A microscope is focused by turning a small stainless steel pinion, which moves a vertical slide. This toothed part is screwed to the slide's back.

Datum: the slide's face, midway between its two M3 threads, which are 30 mm above and below.

- Pinion: module 0.5, 18 teeth, 20 degrees, 10 mm wide, its axis 9 mm from the face.
- Over the travel the pinion's axis goes from 16 mm above the datum to 17 mm below.
- The part runs in a channel 10 mm wide and 6 mm deep. Nothing may rub, screw heads included.
- The mesh needs slight play so that it never binds.
- Teeth take up to 90 N when the knob is forced against its end stop.
- Indoors, little or no oil. 40 a year.

Brass C360 runs well on a stainless pinion with little oil and cuts cleanly at this small module. The blank is milled and counterbored, then the tooth spaces are milled across it one by one with a module 0.5 rack cutter; a hob would need a blank that turns.

The pinion's pitch radius is 4.5 mm, so the pitch line lies 9 − 4.5 = 4.5 mm above the face and the tips at 5 mm. That leaves 1 mm to the channel's floor. At 8 mm wide the bar has 1 mm on each side.

It is 70 mm long. The 27 tooth spaces run from 17.7 mm above the middle to 23.1 mm below, past both ends of the pinion's path but short of the screws. Each space is 0.05 mm wider than standard, for the play.

If one tooth takes all 90 N at its tip, its root sees 6 x 90 x 1.125 / (8 x 1.19²) = 54 MPa, which brass bears. Counterbores of 3.4 mm hide the 3 mm screw heads.

CAD program (build123d, mm):

```python
"""Rack."""

import math
from functools import cache
from build123d import *

UP = (0, 0, 1)
RIGHT = (1, 0, 0)
REAR = (0, 1, 0)
HANGS = (Align.CENTER, Align.CENTER, Align.MAX)


def pm(size, about=0):
    return about - size, about + size


def grid(xs, ys, zs):
    """Every point that the given values make; a single number stands for itself."""
    xs, ys, zs = [v if isinstance(v, (tuple, list)) else [v] for v in (xs, ys, zs)]
    return [(x, y, z) for x in xs for y in ys for z in zs]


CLEAR = {2: 2.2, 3: 3.4, 4: 4.5, 5: 5.5, 6: 6.6}
SINK_D = {3: 6.2, 4: 7.8, 5: 9.5, 6: 11}
SINK = {3: 3.4, 4: 4.4, 5: 5.5, 6: 6.5}
FOCUS_FRONT = -28
DOVETAIL_DEPTH = 8
DOVETAIL_FLOOR = FOCUS_FRONT + DOVETAIL_DEPTH
RACK_W = 8
RACK_L = 70
RACK_Z = -3
RACK_HOLE_Z = pm(30)
RACK_GAPS = 27
MODULE = 0.5
TEETH = 18
BACKLASH = 0.05
PINION_Y = -11
PINION_Z = 10
RACK_PITCH_LINE = PINION_Y - MODULE * TEETH / 2 - DOVETAIL_FLOOR


def facing(points, face):
    """A place at each point, its z along the outward normal of the face."""
    return [Location(Plane(point, x_dir=UP if face[0] else RIGHT, z_dir=face)) for point in points]


def slab(x, y, z, mode=Mode.ADD):
    with Locations((sum(x) / 2, sum(y) / 2, sum(z) / 2)):
        Box(abs(x[1] - x[0]), abs(y[1] - y[0]), abs(z[1] - z[0]), mode=mode)


def drilled(points, face, d, depth, point=False):
    with Locations(*facing(points, face)):
        Cylinder(d / 2, depth, align=HANGS, mode=Mode.SUBTRACT)
        if point:
            with Locations((0, 0, -depth)):
                Cone(0, d / 2, 0.3 * d, align=HANGS, mode=Mode.SUBTRACT)


def counterbored(points, face, m, thickness, sink=None):
    drilled(points, face, CLEAR[m], thickness)
    drilled(points, face, SINK_D[m], sink or SINK[m])


TOOTH_PITCH, PRESSURE = math.pi * MODULE, math.radians(20)
RACK_H = RACK_PITCH_LINE + MODULE
RACK_GAP_Z = [PINION_Z - RACK_Z - (k - 3) * TOOTH_PITCH for k in range(RACK_GAPS)]


@cache
def make_rack():
    half = lambda height: TOOTH_PITCH / 4 + BACKLASH / 2 + height * math.tan(PRESSURE)
    with BuildPart() as rack:
        slab(pm(RACK_W / 2), (0, RACK_H), pm(RACK_L / 2))
        with BuildSketch(Plane.YZ):
            with Locations(*[(RACK_PITCH_LINE, z) for z in RACK_GAP_Z]):
                Polygon(*[(h, s * half(h)) for h, s in ((-1.25 * MODULE, -1), (MODULE, -1), (MODULE, 1), (-1.25 * MODULE, 1))], align=None)
        extrude(amount=RACK_W, both=True, mode=Mode.SUBTRACT)
        counterbored(grid(0, RACK_H, RACK_HOLE_Z), REAR, 3, RACK_H)
    return rack.part


result = make_rack()
```
